- The job: close the underside of a QSFP28 port cage, carry the sliding module and keep the mouth square.
- Datum: x back from the bracket's outer face, y from the port's axis, z from the board.
- The module slides on it at z 0.5, from the mouth at x -4.4. A receptacle stands on the board from x 40.7.
- Cage walls, 0.25 mm nickel silver, have outer faces at y ±9.575. Their lower edges are notched up to z 0.75 from the mouth to x 8.4, and over 4.0 mm at x 14, 23 and 32.
- Spring fingers lie on the walls at the mouth from z 1.43 up. A clip covers the walls from z 6.1 up.
- The bracket's window has edges at y ±10 and z -0.175.
- It must stay fixed to the walls when a module is levered by its cable.
- 20,000 a year.

The floor is stamped from the same 0.25 mm nickel silver as the walls, so the two laser-weld without a change of metal. It lies 0.25 mm above the board, which puts its top at z 0.5, and ends at x 39.5, 1.2 mm short of the receptacle.

Two lips at the mouth and six lugs, 3.8 mm wide, pass through the notches and fold up outside the walls. Their outer faces are at y 9.825, which leaves 0.175 mm to the bracket's window. The lips stop at z 1.35, just under the spring fingers. The lugs go up to 3.1, and each has a 1.9 x 1.2 mm window whose edge gives the laser a seam on the wall behind.

Slots 0.3 mm wide beside each lug let it bend without tearing the flat sheet that the module slides on.

The model, in FreeCAD:

```python
"""Cage floor."""

import FreeCAD as App
import Part
from FreeCAD import Vector

BORE_W = 18.65
CAGE_T = 0.25
CAGE_R = 0.25
CAGE_LIFT = 0.25
MOUTH_X = -4.4
WALL_Y = (BORE_W + CAGE_T) / 2
FLOOR_X, FLOOR_W, LUG_XS, LUG_W, LUG_Z = 39.5, 18.6, [14, 23, 32], 3.8, 3.1
EYELET_W, EYELET_Z0, EYELET_Z1 = 1.9, 1.3, 2.5  # the floor's lugs are welded to the walls round these windows
LIP_X = 8.3
LIP_Z = 1.35


def block(x0, x1, width, z0, z1, y=0):
    """A box from x0 to x1 and z0 to z1, centred on y."""
    return Part.makeBox(x1 - x0, width, z1 - z0, Vector(x0, y - width / 2, z0))


def rounded(x0, x1, width, z0, z1, radius):
    """A block with its two lower edges along X filleted."""
    body = block(x0, x1, width, z0, z1)
    edges = [e for e in body.Edges if e.BoundBox.ZMax < z0 + 0.001 and e.BoundBox.YLength < 0.001]
    return body.makeFillet(radius, edges)


def folded(x0, x1, top):
    """A strip from x0 to x1, bent up at both sides of the floor to the height top."""
    width = 2 * (WALL_Y + CAGE_T) + CAGE_T
    outside = rounded(x0, x1, width, CAGE_LIFT, top, CAGE_R + CAGE_T)
    inside = rounded(x0, x1, width - 2 * CAGE_T, CAGE_LIFT + CAGE_T, top, CAGE_R)
    return outside.cut(inside)


LUG_RELIEF, LUG_ROOT = 0.3, FLOOR_W / 2 - 0.3


def reliefs(x, length):
    """Notches of the given length, centred on x, in both sides of the floor."""
    return [
        block(x - length / 2, x + length / 2, FLOOR_W - 2 * LUG_ROOT,
              CAGE_LIFT, CAGE_LIFT + CAGE_T, side * FLOOR_W / 2)
        for side in (-1, 1)
    ]


notches = reliefs(LIP_X, 2 * LUG_RELIEF)
for x in LUG_XS:
    notches += reliefs(x, LUG_W + 2 * LUG_RELIEF)

floor = block(MOUTH_X, FLOOR_X, FLOOR_W, CAGE_LIFT, CAGE_LIFT + CAGE_T)
floor = floor.cut(notches)

strips = [folded(MOUTH_X, LIP_X, LIP_Z)]
strips += [folded(x - LUG_W / 2, x + LUG_W / 2, LUG_Z) for x in LUG_XS]
floor = floor.multiFuse(strips)

eyelets = [
    block(x - EYELET_W / 2, x + EYELET_W / 2, 2 * BORE_W, EYELET_Z0, EYELET_Z1)
    for x in LUG_XS
]

result = floor.cut(eyelets).removeSplitter()
Part.show(result)
```
